This wheel must reach down past a fixed bridge to be driven, and turn a pinion that sits above the bridge. Heights are from the bridge's top: the bridge is a 4.4 mm boss on the wheel's axis down to -1.7, and below that 7.4 mm wide with its axis 0.45 mm to one side; the driving pinion (12 teeth, module 0.3, shifted out 0.3 module, axis 9.03 mm away) has teeth from -3.7 to -1.85, and the ratio is 4:1. The driven bronze pinion has a toothed spigot, 15 teeth of module 0.3, 4.8 mm over the tips, and passes up to 0.14 N m at stall and turns at up to 990 rpm when free. Other gears leave a radius of 5.7 mm above -1.65 and turn above 3.0 and below -3.7. The servo line needs 100,000 a year.

The mesh lies below the bridge's top and the pinion above it, so the wheel becomes a hollow drum with a toothed flange at its foot.

The flange has 48 teeth for the 4:1 ratio, shifted in by 0.3 module, and is 1.2 mm thick. At 21 N the root stress is 21 / (1.2 x 0.3 x 0.35) = 167 MPa, within half-hard brass. The drum is bored to 8.8 mm, which clears the offset bridge by about 0.3 mm. It is 10.6 mm outside, so its wall is 0.9 mm and it stays inside the 5.7 mm radius.

The drum's roof is 2.2 mm thick and broached to the spigot's tooth form, 0.02 mm tight. It is countersunk on both faces, and the lower countersink takes the staked tooth ends.

This depth cannot be blanked from strip, so the part is turned and bored from C360 bar, broached, and hobbed on the flange.

CAD program (build123d, mm):

```python
"""Second wheel, on the z axis. Its hollow drum reaches down over the bridge, whose top is at z = 29."""

import math
from build123d import *

DRAFT = 0.5
LEAD_IN = 0.3
PRESSURE_ANGLE, SHIFT, BACKLASH, ROOT_FILLET = 20, 0.3, 0.025, 0.3  # pinions shifted out, wheels in
FINE_M = 0.3
WHEEL2_TEETH = 48
PINION2_TEETH = 15
SEAT_Z = 24
BRIDGE_Z = 29
FACE_GAP = 0.5
COLLAR_STEP = 0.1
WHEEL_LIFT = 0.3
WHEEL1_T = 1
WHEEL2_T = 1.2
OUTPUT_T = 4
WHEEL1_Z = SEAT_Z + WHEEL_LIFT
WHEEL2_Z = WHEEL1_Z + WHEEL1_T + FACE_GAP
OUTPUT_Z = WHEEL2_Z + WHEEL2_T + FACE_GAP
WHEEL3_Z = OUTPUT_Z + OUTPUT_T + FACE_GAP
DRUM_TOP = WHEEL3_Z - FACE_GAP
DRUM_D, DRUM_BORE, DRUM_ROOF = 10.6, 8.8, BRIDGE_Z + WHEEL_LIFT
SPIGOT_TIGHT = 0.02
SINK_OVER = 0.1
UP = (Align.CENTER, Align.CENTER, Align.MIN)


def level(z):
    return Plane.XY.offset(z)


def tan(angle):
    return math.tan(math.radians(angle))


def polar(radius, angle):
    return radius * math.cos(angle), radius * math.sin(angle)


def drafted_pin(d, z, height, angle=DRAFT):
    """A boss or core pin on the z axis, d across at height z, that narrows over the (signed) height."""
    with BuildPart() as pin:
        with BuildSketch(Plane.XZ):
            Polygon((0, z), (d / 2, z), (d / 2 - abs(height) * tan(angle), z + height), (0, z + height), align=None)
        revolve(axis=Axis.Z)
    return pin.part


def tip_d(teeth, module, shift):
    return module * (teeth + 2 + 2 * shift)


def root_d(teeth, module, shift):
    return module * (teeth - 2.5 + 2 * shift)


def spigot_d(teeth, module):
    return module * (teeth + 1)


def collar_d(teeth, module):
    return round(root_d(teeth, module, SHIFT) - COLLAR_STEP, 1)


def sink_d(teeth, module):
    return spigot_d(teeth, module) + SINK_OVER


def countersink(teeth, module, z, way):
    """The cone at a mouth z of a toothed hole, down to the spigot's core; way is 1 if the hole lies above z, else -1."""
    return drafted_pin(sink_d(teeth, module), z, way * (sink_d(teeth, module) - collar_d(teeth, module)) / 2, 45)


def flank(teeth, module, shift, top, steps):
    """(radius, half the tooth's angle) along an involute flank, from above the root fillet to the radius top."""
    pitch, a = module * teeth / 2, math.radians(PRESSURE_ANGLE)
    base, start = pitch * math.cos(a), root_d(teeth, module, shift) / 2 + ROOT_FILLET * module
    half = (module * (math.pi / 2 + 2 * shift * math.tan(a)) - BACKLASH) / (2 * pitch) + math.tan(a) - a
    radii = [start + (top - start) * k / steps for k in range(steps + 1)]
    rolls = [math.acos(min(base / r, 1)) for r in radii]
    return [(r, half - math.tan(b) + b) for r, b in zip(radii, rolls)]


def toothed(z, teeth, module, shift):
    """A spur gear in plan at height z, with a tooth on +x."""
    side, root = flank(teeth, module, shift, tip_d(teeth, module, shift) / 2, 4), root_d(teeth, module, shift) / 2
    (foot, at_foot), (tip, at_tip), step = side[0], side[-1], 2 * math.pi / teeth
    at_root, radius = at_foot + 0.9 * ROOT_FILLET * module / root, ROOT_FILLET * module
    with BuildSketch(level(z)) as gear:
        with BuildLine() as tooth:
            RadiusArc(polar(root, -at_root), polar(foot, -at_foot), radius)
            Spline([polar(r, -a) for r, a in side])
            ThreePointArc(polar(tip, -at_tip), (tip, 0), polar(tip, at_tip))
            Spline([polar(r, a) for r, a in reversed(side)])
            RadiusArc(polar(foot, at_foot), polar(root, at_root), radius)
            ThreePointArc(polar(root, at_root), polar(root, step / 2), polar(root, step - at_root))
            add([edge.rotate(Axis.Z, 360 * k / teeth) for k in range(1, teeth) for edge in tooth.edges()])
        make_face()
    return gear.sketch


def toothed_hole(teeth, module):
    """Corners of the broached hole that takes a pinion's toothed spigot."""
    side = flank(teeth, module, SHIFT, (spigot_d(teeth, module) - SPIGOT_TIGHT) / 2, 2)
    tooth = [(r, -a) for r, a in side] + side[::-1]
    return [polar(r, 2 * math.pi * k / teeth + a) for k in range(teeth) for r, a in tooth]


with BuildPart() as wheel:
    extrude(toothed(WHEEL2_Z, WHEEL2_TEETH, FINE_M, -SHIFT), WHEEL2_T)
    with Locations((0, 0, WHEEL2_Z)):
        Cylinder(DRUM_D / 2, DRUM_TOP - WHEEL2_Z, align=UP)
        chamfer(wheel.edges().group_by(Axis.Z)[-1], LEAD_IN)
        Cylinder(DRUM_BORE / 2, DRUM_ROOF - WHEEL2_Z, align=UP, mode=Mode.SUBTRACT)
    with BuildSketch(level(DRUM_ROOF)):
        Polygon(*toothed_hole(PINION2_TEETH, FINE_M), align=None)
    extrude(amount=DRUM_TOP - DRUM_ROOF, mode=Mode.SUBTRACT)
    for mouth, way in ((DRUM_ROOF, 1), (DRUM_TOP, -1)):
        add(countersink(PINION2_TEETH, FINE_M, mouth, way), mode=Mode.SUBTRACT)

result = wheel.part
```
